Two battery packs, each 50 × 200 × 76 mm, stand side by side in a drone's body with a 1 mm gap, 3.14 kg together and three times that weight in a firm landing; this part holds them, on 4 mm of foam below and 3 mm at the ends. From its centre and underside, it is screwed down with M3 at (±20, ±78) mm, between tubes that leave 111 mm of width. Two 20 mm straps round both packs, at y ±50, must stay in place when packs are changed by hand, and the packs' sockets begin 47 mm up at the rear. At the front it carries a computer board on standoffs, 4.2 mm at the foot, at x ±31 and 25 and 49 mm up. Twenty a year.

The packs need a floor, two end stops and something to strap to, which one folded sheet gives. I use 1.5 mm 5052-H32, laser cut, with both end walls folded up. The foam spreads the landing load of 92 N over the floor.

The sheet is 109 mm wide and 209 mm long outside, so the packs and their end foam just fit between the walls. The rear wall is only 30 mm high, to stay below the sockets and leave the packs' ends free to grip. The front one rises to 54 mm, because it also carries the computer's standoffs in four 4.2 mm holes, round a 44 × 30 mm window.

Four slots of 2 × 23 mm lie just outside the packs' flanks. The straps stay threaded through them and rise straight up the sides. Four windows in the floor save about 18 g.

The model, in build123d:

```python
"""Cradle."""

from build123d import *

DECK_Z = -40
SHEET = 1.5
M3_CLEAR = 3.4
BEND_R, FLANGE_CORNER = 1.5, 2
PACK_W = 50
PACK_L = 200
PACK_GAP = 1
END_PAD_T = 3
PACKS_W = 2 * PACK_W + PACK_GAP
CRADLE_W, CRADLE_L, CRADLE_FRONT, CRADLE_REAR = PACKS_W + 8, PACK_L + 2 * (SHEET + END_PAD_T), 54, 30  # the low walls leave the packs' ends free to grip
CRADLE_SCREWS = [(20, 78), (-20, 78)]
STRAP_Y = 50
STRAP_W = 20
STRAP_SLOT = 2
STANDOFF_D = 4.2
COMPUTER_Z = -3
COMPUTER_HOLES = [(x, y) for x in (31, -31) for y in (12, -12)]


def four(x, y):
    return [(x, y), (-x, y), (-x, -y), (x, -y)]


def flange(length, height):
    """A bend and its upright leg: it leaves the sheet's edge at the origin toward +x."""
    outside = BEND_R + SHEET
    with BuildPart() as part:
        with BuildSketch(Plane.XZ):
            with Locations((0, outside)):
                Circle(outside)
                Circle(BEND_R, mode=Mode.SUBTRACT)
            Rectangle(outside, outside, align=(Align.MIN, Align.MIN), mode=Mode.INTERSECT)
            with Locations((BEND_R, outside)):
                Rectangle(SHEET, height - outside, align=(Align.MIN, Align.MIN))
        extrude(amount=length / 2, both=True)
        fillet(part.edges().filter_by(Axis.X).group_by(Axis.Z)[-1], FLANGE_CORNER)
    return part.part


CRADLE_FLAT = CRADLE_L / 2 - BEND_R - SHEET


def cradle_floor():
    with BuildSketch() as floor:
        Rectangle(CRADLE_W, 2 * CRADLE_FLAT)
        with Locations(*four(*CRADLE_SCREWS[0])):
            Circle(M3_CLEAR / 2, mode=Mode.SUBTRACT)
        with Locations(*four(24, 46)):
            RectangleRounded(28, 44, 12, mode=Mode.SUBTRACT)
        with Locations(*four((PACKS_W + STRAP_SLOT) / 2, STRAP_Y)):  # the straps stay threaded here
            RectangleRounded(STRAP_SLOT, STRAP_W + 3, 0.8, mode=Mode.SUBTRACT)
    return floor.sketch


def cradle_wall_holes(plane):
    """In the front wall, with heights from the cradle's underside: the computer's standoffs and a window."""
    with BuildSketch(plane) as holes:
        with Locations(*[(x, COMPUTER_Z - DECK_Z + y) for x, y in COMPUTER_HOLES]):
            Circle(STANDOFF_D / 2)
        with Locations((0, CRADLE_FRONT / 2)):
            RectangleRounded(44, 30, 8)
    return holes.sketch


with BuildPart() as part:
    extrude(cradle_floor(), SHEET)
    for turn, height in ((-90, CRADLE_FRONT), (90, CRADLE_REAR)):
        with Locations(Rot(0, 0, turn) * Pos(CRADLE_FLAT, 0, 0)):
            add(flange(CRADLE_W, height))
    extrude(cradle_wall_holes(Plane.XZ), CRADLE_L, mode=Mode.SUBTRACT)

result = part.part
```
